After a stator's coils are wound, each slot's mouth must be closed so that no wire can reach the rotor or the iron. The slot lies between two teeth, each 6.2 mm wide, whose centrelines meet at 40°. Measured along each tooth from the motor's axis, the tooth shoe's inner face is at 18.3 mm and the winding starts at 19.6 mm. A 0.25 mm liner covers the slot's walls and turns in over both shoes, ending 5.35 mm from each tooth's centreline. The mouth between the shoes is 2.4 mm wide. The stack is 60 mm long and the liner stands out 3 mm at each end. The closure goes in lengthwise past finished coils, then gets varnished. Nine go into each motor, 108,000 a year.

Only about 1 mm is free between the liner's lips and the wire, so a moulded strip would be fragile. I use 0.5 mm aramid paper: an insulator that stands the winding's heat, is stiff enough to push in, and costs one die cut and one hot fold.

The fold runs along the middle and bends the strip by 40°, so each half lies flat on its own shoe. Each half is about 2.9 mm wide and overlaps the liner's lip by 1.5 mm, so the mouth is covered and the wire has no straight path to the iron. The edges stop 0.5 mm short of the liner's side walls, which lets the strip slide in. The fold also stiffens it for that push. At 66 mm it is as long as the liner and covers the slot beyond both ends of the stack.

CAD program (build123d, mm):

```python
"""Slot wedge."""

import math
from build123d import *

SLOTS = 9
LAMINATIONS, LAMINATION_T = 120, 0.5
STACK_L = LAMINATIONS * LAMINATION_T
TOOTH_W = 6.2
SHOE_AT = 18.3
LINER_T, WEDGE_T = 0.25, 0.5  # aramid paper, class H
LINER_CUFF = 3
WEDGE_EDGE = 0.5
HALF_SLOT = math.radians(180 / SLOTS)


def beside_tooth(along, across, side):
    """A point given along and across one of the two teeth that bound the slot on +X."""
    return along * math.cos(HALF_SLOT) + across * math.sin(HALF_SLOT), side * (along * math.sin(HALF_SLOT) - across * math.cos(HALF_SLOT))


def wedge_line(depth):
    """A face of the wedge that closes the slot on +X, lying on the liner's lips."""
    along = SHOE_AT + LINER_T + depth
    across = TOOTH_W / 2 + LINER_T + WEDGE_EDGE
    return [beside_tooth(along, across, 1), (along / math.cos(HALF_SLOT), 0), beside_tooth(along, across, -1)]


with BuildPart() as wedge:
    with BuildSketch():
        with BuildLine():
            FilletPolyline(*wedge_line(0), radius=2 * WEDGE_T)
            FilletPolyline(*wedge_line(WEDGE_T), radius=3 * WEDGE_T)
            for end in (0, -1):
                Line(wedge_line(0)[end], wedge_line(WEDGE_T)[end])
        make_face()
    extrude(amount=STACK_L + 2 * LINER_CUFF, dir=(0, 0, 1))

result = wedge.part
```
